Between a mixer tap's round housing and its tilting handle there is a gap of 3 mm, through which the cartridge nut would show. The trim sleeve hides it. It is pushed on by hand and pulled off again for service.

Heights along the cartridge's axis:
- Housing: 34 mm bore from 23 to its mouth at 32.5.
- Nut: 30.1 mm neck from 23 to a shoulder at 27.5, with an O-ring of 1.5 mm cord on a 28 mm groove at 24.2 to 26.3; above it a hexagon, 24 mm across flats, to 32.5.
- Handle: a cup of 34.4 mm bore, rim at 35.5, tilting 24° about a pivot at 24. Its inner boss and ribs reach out to 10 mm from the axis at 39.2 when fully tilted.
- A 19.5 mm ring inside reaches 35.5.

Visible and often wet; no load but the push. It must match brushed bronze metal. 40,000 a year.

Looks matter here and strength hardly does, so the sleeve is ABS, moulded and plated all over.

What shows is the top of the skirt and, from 35.2 up, a dome, part of a sphere of 20.2 mm radius about the handle's pivot. The handle's rim swings round the same centre and keeps 0.5 mm off that sphere at every tilt. On the side that lifts, though, it passes the dome's upper edge at about 20°, and at full tilt a slit of 1.3 mm stands open there, with the handle's boss behind it. The wall is 1.6 mm.

The opening on top is 22 mm wide, which leaves about 1 mm beside the tilted ribs. It flares outward at 24°, the angle at which they lean.

The skirt is 33.8 mm outside, for the 34 mm bore. Inside it is 30.7 mm and squeezes the O-ring by about 11%: enough to hold, light enough to pull off. A small chamfer leads the O-ring in.

Three lugs inside land on the nut's shoulder and set the height. The skirt therefore ends 0.7 mm short of the housing's step, and the gate's stub can stay on that hidden end.

CAD program (FreeCAD, mm):

```python
"""Trim sleeve."""

from math import radians, tan

import FreeCAD as App
import Part
from FreeCAD import Vector

PLAY, DRAFT = 0.2, 0.6  # of moulded pieces
GATE_ROOM = 0.7  # left free over the vestige of a gate
SLEEVE_BORE = 34
TILT = 24
PIVOT = 24
SLEEVE_UNDER = 23
NUT_HEX = 27.5
DOME_R, DOME_WALL, DOME_LIP, DOME_TOP, DOME_OPENING, SKIRT_BORE = 20.2, 1.6, 39.2, 40.4, 22, 30.7
SKIRT_END, SLEEVE_LUGS, SLEEVE_LUG, SLEEVE_LUG_R, SLEEVE_LUG_TOP = SLEEVE_UNDER + GATE_ROOM, 3, (1.5, 1), 14.8, 36.4

ORIGIN, X, Z = Vector(0, 0, 0), Vector(1, 0, 0), Vector(0, 0, 1)


def turned(points):
    """Solid of revolution about Z from (radius, height) points."""
    outline = Part.makePolygon([Vector(x, 0, z) for x, z in points + points[:1]])
    return Part.Face(outline).revolve(ORIGIN, Z, 360)


# A dome about the pivot, which hides the nut; the handle's rim stays over its edge up to about 20 of the 24 degrees
r, h = (SLEEVE_BORE - PLAY) / 2, DOME_TOP - SKIRT_END
lip, flare = DOME_OPENING / 2, (DOME_TOP - DOME_LIP) * tan(radians(TILT))  # the opening flares clear of the tilted hub
sleeve = turned(
    [(lip, SKIRT_END), (r, SKIRT_END), (r - h * tan(radians(DRAFT)), DOME_TOP), (lip + flare, DOME_TOP), (lip, DOME_LIP)]
).common(Part.makeSphere(DOME_R, Vector(0, 0, PIVOT)))

r = SKIRT_BORE / 2  # squeezes the O-ring on the nut
bore = turned(
    [(0, SKIRT_END), (r, SKIRT_END), (r - h * tan(radians(DRAFT)), DOME_TOP), (0, DOME_TOP)]
).common(Part.makeSphere(DOME_R - DOME_WALL, Vector(0, 0, PIVOT)))
sleeve = sleeve.cut(bore).removeSplitter()
end = min(sleeve.Faces, key=lambda face: face.CenterOfMass.z)
rim = min(end.Edges, key=lambda edge: edge.Curve.Radius)
sleeve = sleeve.makeChamfer(0.3, [rim])  # lead-in for the O-ring

# lugs land on the nut's shoulder, so that the skirt's gated end stands free
x, y = SLEEVE_LUG[0] / 2, SLEEVE_LUG[1] / 2
h = SLEEVE_LUG_TOP - NUT_HEX
d = h * tan(radians(DRAFT))
lug = Part.makeWedge(-x, 0, -y, d - y, d - x, x, h, y, y - d, x - d)  # narrows along Y
lug = lug.rotated(ORIGIN, X, -90).translated(Vector(SLEEVE_LUG_R, 0, SLEEVE_LUG_TOP))
lugs = [lug.rotated(ORIGIN, Z, i * 360 / SLEEVE_LUGS) for i in range(SLEEVE_LUGS)]

result = sleeve.fuse(lugs).removeSplitter()
Part.show(result)
```
